Each wooden solar arm of a drifting float needs a fitting that joins it to the hub's hinge. Datum: middle of the hinge axis, x along the open arm, z up, in mm.

- Hub: 34 free between bush flanges; the arm folds down by 91°; hinge pin 4.9, fixed to this part by a vertical 2 × 10 spring pin.
- Arm: 89 wide, swelling 1.3; root at x = 12, underside z = −2; slot 36 wide to x = 102; M5 screws at (29, ±31) and (78, ±31).
- In the slot hangs a box: x = 54 to 84, y = ±8.
- Hub rim at x = 10, from z = 8 up. A rubber buffer 5 thick goes between, on two 3.6 studs at y = ±5.5, z = 12, made for a plate 4.6 thick.
- Two elastic loops of 3 mm cord come from posts at (−1, ±12), z = 28.5, and need hooks 31 away; up to 70 N each.
- Load: 25 N upwards at x = 409.
- Sea water; 6,000 a year.

Hinge, stop, hooks and arm seat lie close together, and 6,000 a year pay for a mould, so one piece of PBT with 30% glass does all four jobs.

The sole is 4 thick under the root, with lips 91 apart that leave the arm 2 to swell. Its screw holes are long across the grain for the same reason. Tongues run on to x = 90 and carry the second pair of screws, so the tip's load is taken over 66 mm, from the arm's root end to those screws. Lock nuts sit in hexagon traps below.

Two fins at y = ±12 pass up through the slot, clear of the box, and back the heel that carries the buffer. The far screws pull with 150 N; at x = 33 that bends the fins, 17.5 high with the sole under them, to about 17 MPa.

The hooks are round and 5 thick, so the cord meets no edge.

The mould parts at the top of the sole. Slides form the pin's bore, the hooks' throats and the stud holes.

CAD program (build123d, mm):

```python
"""Hinge leaf. A shoe under the arm's root. Two fins run from the knuckle to the clamp screws; they carry the heel with its buffer, and the horns for the bands."""

from math import hypot, radians, tan
from build123d import *

SIDES = (1, -1)
M5_CLEAR = 5.5
HUB_D = 152
LUG_IN = 18
LUG_OUT = 26
HINGE_X = 66
HINGE_BORE = 5
BUSH_FLANGE_T = 1
BAND_Y = 12
NECK_D = 5
DRAFT = 1
ARM_W = 89
ARM_T = 16
ARM_ROOT = 12
ARM_TOP = 14
ARM_CORNER_R = 2.5
ARM_UNDER = ARM_TOP - ARM_T
SLOT_W = 36
ROOT_SCREW_X = 29
ROOT_SCREW_Y = 31
CLAMP_SCREW_X = 78
LEAF_T, LEAF_WALL, LEAF_END, LEAF_HALF_W, LIP_H = 4, 3, 38, 48, 5
KNUCKLE_R, KNUCKLE_PLAY, KNUCKLE_CORNER_R, LEAF_ROOT_R = 6, 0.3, 5, 1
KNUCKLE_HALF_W = LUG_IN - BUSH_FLANGE_T - KNUCKLE_PLAY
TONGUE_END, TONGUE_IN, TONGUE_OUT, TONGUE_R = 90, 8, 42, 5  # under the arm
ROOT_WALL_TOP = 6.5
HEEL_T, HEEL_W, HEEL_TOP, HEEL_EDGE_R, HEEL_RIB_T, CORE_D = 4.8, 34, 16, 2, 3, 5
BUFFER_H = 8
BUFFER_T = 5
BUFFER_SQUEEZE = 0.3
STUD_SPACING = 11
STUD_D = 3.6
HEEL_X, BUFFER_Z = HUB_D / 2 - HINGE_X - BUFFER_SQUEEZE + BUFFER_T, HEEL_TOP - BUFFER_H / 2
SWELL_ROOM = 1  # each side of the arm, and the travel of its screws across the grain; soaked, it grows 1.3
FIN_T, FIN_TOP, FIN_TAIL_TOP, TONGUE_ROOT = 4, 21.5, 11.5, 31
HORN_X, HORN_BEND_Z, HORN_BEND_R, HORN_TURN, HORN_TIP_L = 28.5, 19.5, 4.5, 70, 2.5
HORN_FOOT_W, HORN_FOOT_L = 5.8, 9.5
NUT_TRAP_D, NUT_TRAP_H, NUT_TRAP_AF, NUT_FLOOR = 14, 2, 8.2, 2.5
CROSS_PIN_D = 2
SLOPE = tan(radians(DRAFT))
ROOT_SCREWS, CLAMP_SCREWS = ([(x, s * ROOT_SCREW_Y) for s in SIDES] for x in (ROOT_SCREW_X, CLAMP_SCREW_X))


def fin_blade(thickness):
    """The drafted slab that a fin or rib of the hinge leaf is cut from, about y = 0."""
    top = thickness / 2 - (FIN_TOP + 1 - ARM_UNDER) * SLOPE
    with BuildPart(mode=Mode.PRIVATE) as blade:
        with BuildSketch(Plane.YZ):
            Polygon((-thickness / 2, ARM_UNDER), (thickness / 2, ARM_UNDER), (top, FIN_TOP + 1), (-top, FIN_TOP + 1), align=None)
        extrude(amount=TONGUE_END)
    return blade.part


def horn_path():
    """The centre line of a horn in side view: up from its foot, and outward over the band."""
    with BuildLine(mode=Mode.PRIVATE) as path:
        neck = Line((HORN_X, HEEL_TOP), (HORN_X, HORN_BEND_Z))
        bend = JernArc(neck @ 1, neck % 1, HORN_BEND_R, -HORN_TURN)
        Line(bend @ 1, bend @ 1 + HORN_TIP_L * (bend % 1))
    return Wire(path.edges())


def horn():
    """A hook about y = 0, round and 5 thick, so that the band meets no edge."""
    with BuildPart(mode=Mode.PRIVATE) as hook:
        with BuildSketch(Plane.XY.offset(HEEL_TOP)):
            with Locations((HORN_X, 0)):
                Circle(NECK_D / 2)
        sweep(path=Plane.XZ * horn_path())
        fillet(hook.faces().filter_by(GeomType.PLANE).sort_by(Axis.Z)[-1].edges(), 0.4 * NECK_D)
        with BuildSketch(Plane.XY.offset(ARM_UNDER)):
            with Locations((HORN_X + (HORN_FOOT_L - HORN_FOOT_W) / 2, 0)):
                SlotOverall(HORN_FOOT_L, HORN_FOOT_W)
        extrude(amount=HEEL_TOP - ARM_UNDER, taper=DRAFT)
    return hook.part


wall_x, lip_top, lip_in = ARM_ROOT - LEAF_WALL - 0.2, ARM_UNDER + LIP_H, ARM_W / 2 + SWELL_ROOM
heel_back, lean = HEEL_X + HEEL_T, (HEEL_TOP - ARM_UNDER) * SLOPE
parting = Plane.XY.offset(ARM_UNDER)
with BuildPart() as leaf:
    # Sole, with a tongue under each prong of the arm
    half = [(-KNUCKLE_R, KNUCKLE_HALF_W), (wall_x, KNUCKLE_HALF_W), (wall_x, LEAF_HALF_W), (LEAF_END, LEAF_HALF_W), (LEAF_END + 2 * (LEAF_HALF_W - TONGUE_OUT), TONGUE_OUT),
            (TONGUE_END, TONGUE_OUT), (TONGUE_END, TONGUE_IN), (TONGUE_ROOT, TONGUE_IN)]
    with BuildSketch(parting) as sole:
        Polygon(*[(x, -y) for x, y in half], *reversed(half), align=None)
        fillet([v for v in sole.vertices() if any(hypot(v.X - x, abs(v.Y) - y) < 0.01 for x, y in (half[5], half[7]))], TONGUE_R)
    extrude(amount=-LEAF_T, taper=DRAFT)
    fillet(leaf.edges().filter_by(Axis.Y).group_by(Axis.Z)[0].sort_by(Axis.X)[0], LEAF_T - 0.5)
    # Knuckle
    with BuildSketch(parting):
        Rectangle(2 * KNUCKLE_R, 2 * KNUCKLE_HALF_W)
    extrude(amount=KNUCKLE_R - ARM_UNDER, taper=DRAFT)
    fillet(leaf.edges().filter_by(Axis.Y).group_by(Axis.Z)[-1], KNUCKLE_CORNER_R)
    # Heel, as wide as the arm's slot allows
    with BuildPart():
        with BuildSketch(Plane.XZ) as heel:
            Polygon((HEEL_X - lean, ARM_UNDER), (heel_back, ARM_UNDER), (heel_back - lean, HEEL_TOP), (HEEL_X, HEEL_TOP), align=None)
            fillet(heel.vertices().group_by(Axis.Y)[-1].sort_by(Axis.X)[-1], HEEL_EDGE_R)
        extrude(amount=HEEL_W, both=True)
        add(fin_blade(HEEL_W), mode=Mode.INTERSECT)
    # One rib backs the heel, the other ties it to the knuckle.
    with BuildPart():
        with BuildSketch(Plane.XZ):
            Polygon((heel_back - 1, ARM_UNDER), (TONGUE_ROOT - 2, ARM_UNDER), (TONGUE_ROOT - 2.5, ROOT_WALL_TOP), (heel_back, HEEL_TOP - 1), (heel_back - HEEL_EDGE_R, HEEL_TOP - 1), align=None)
            Polygon((HINGE_BORE / 2, ARM_UNDER), (HEEL_X + 1, ARM_UNDER), (HEEL_X + 1, KNUCKLE_R - 1), (HINGE_BORE / 2, KNUCKLE_R - 1), align=None)
        extrude(amount=HEEL_RIB_T, both=True)
        add(fin_blade(HEEL_RIB_T), mode=Mode.INTERSECT)
    with BuildPart() as side:
        # Root wall, falling from the fin to the lip, and the lip along the arm's edge
        with BuildSketch(parting) as plan:
            Polygon((wall_x, BAND_Y), (wall_x + LEAF_WALL, BAND_Y), (wall_x + LEAF_WALL, lip_in), (LEAF_END, lip_in), (LEAF_END, LEAF_HALF_W), (wall_x, LEAF_HALF_W), align=None)
            fillet(plan.vertices().sort_by_distance((wall_x + LEAF_WALL, lip_in))[0], ARM_CORNER_R)
        extrude(amount=ROOT_WALL_TOP - ARM_UNDER, taper=DRAFT)
        with BuildSketch(Plane.YZ):
            Polygon((SLOT_W / 2, ROOT_WALL_TOP), (lip_in - 1, lip_top), (LEAF_HALF_W + 1, lip_top), (LEAF_HALF_W + 1, HEEL_TOP), (SLOT_W / 2, HEEL_TOP), align=None)
        extrude(amount=LEAF_END + 1, mode=Mode.SUBTRACT)
        # Fin: low under the buffer, and rising behind the horn between the band's two runs
        with BuildPart():
            with BuildSketch(Plane.XZ.offset(-BAND_Y)) as flank:
                rises = [(HORN_X - 2, FIN_TOP), (HORN_X - 7, HEEL_TOP)]
                Polygon((0, ARM_UNDER), (TONGUE_END - 2, ARM_UNDER), (TONGUE_END - 2.5, 1), (HORN_X + HORN_FOOT_L / 2, FIN_TAIL_TOP), (HORN_X, FIN_TAIL_TOP), (HORN_X, FIN_TOP), *rises,
                        (HEEL_X + 1, HEEL_TOP), (HEEL_X + 1, ROOT_WALL_TOP), (KNUCKLE_R / 2, ROOT_WALL_TOP), (0, KNUCKLE_R - 1), align=None)
                fillet([v for v in flank.vertices() if any(hypot(v.X - x, v.Y - z) < 0.01 for x, z in rises)], HEEL_EDGE_R)
            extrude(amount=FIN_T, both=True)
            with Locations((0, BAND_Y)):
                add(fin_blade(FIN_T), mode=Mode.INTERSECT)
        with Locations((0, BAND_Y)):
            add(horn())
    mirror(side.part, Plane.XZ)
    floors = leaf.faces().filter_by(Plane.XY).filter_by_position(Axis.Z, ARM_UNDER - 0.01, ARM_UNDER + 0.01)
    walls = [e for face in leaf.faces() if face.center().Z > ARM_UNDER + 0.01 for e in face.edges()]
    fillet([e for floor in floors if floor.area > 100 for e in floor.edges() if e in walls and abs(e.center().Y) < lip_in + 0.1], LEAF_ROOT_R)
    # Cored from below where heel, fins and sole meet
    with BuildSketch(parting.offset(-LEAF_T)):
        with Locations((HEEL_X + HEEL_T / 2, 0)):
            with GridLocations(0, BAND_Y, 1, 3):
                Circle(CORE_D / 2)
    extrude(amount=LEAF_T - 1, taper=15 * DRAFT, mode=Mode.SUBTRACT)
    # Trapped nuts under the sole; traps and holes are long across the arm's grain.
    with BuildSketch(parting.offset(-LEAF_T)):
        with Locations(*ROOT_SCREWS, *CLAMP_SCREWS):
            SlotCenterToCenter(SWELL_ROOM, NUT_TRAP_D, rotation=90)
    extrude(amount=-NUT_TRAP_H, taper=2 * DRAFT)
    with BuildSketch(parting.offset(-NUT_FLOOR)):
        with Locations(*ROOT_SCREWS, *CLAMP_SCREWS):
            with GridLocations(0, SWELL_ROOM, 1, 2):
                RegularPolygon(NUT_TRAP_AF / 2, 6, major_radius=False, rotation=90)
    extrude(amount=-LEAF_T, taper=-DRAFT, mode=Mode.SUBTRACT)
    with BuildSketch(parting):
        with Locations(*ROOT_SCREWS, *CLAMP_SCREWS):
            SlotCenterToCenter(SWELL_ROOM, M5_CLEAR, rotation=90)
    extrude(amount=-LEAF_T, mode=Mode.SUBTRACT)
    # Holes for the buffer's studs, the hinge pin and its cross pin
    with BuildSketch(Plane.YZ.offset(HEEL_X - 1)):
        with Locations((0, BUFFER_Z)):
            with GridLocations(STUD_SPACING, 0, 2, 1):
                Circle(STUD_D / 2)
    extrude(amount=HEEL_T + 2, mode=Mode.SUBTRACT)
    Cylinder(HINGE_BORE / 2, 2 * LUG_OUT, rotation=(90, 0, 0), mode=Mode.SUBTRACT)
    Hole(CROSS_PIN_D / 2)

result = leaf.part
```
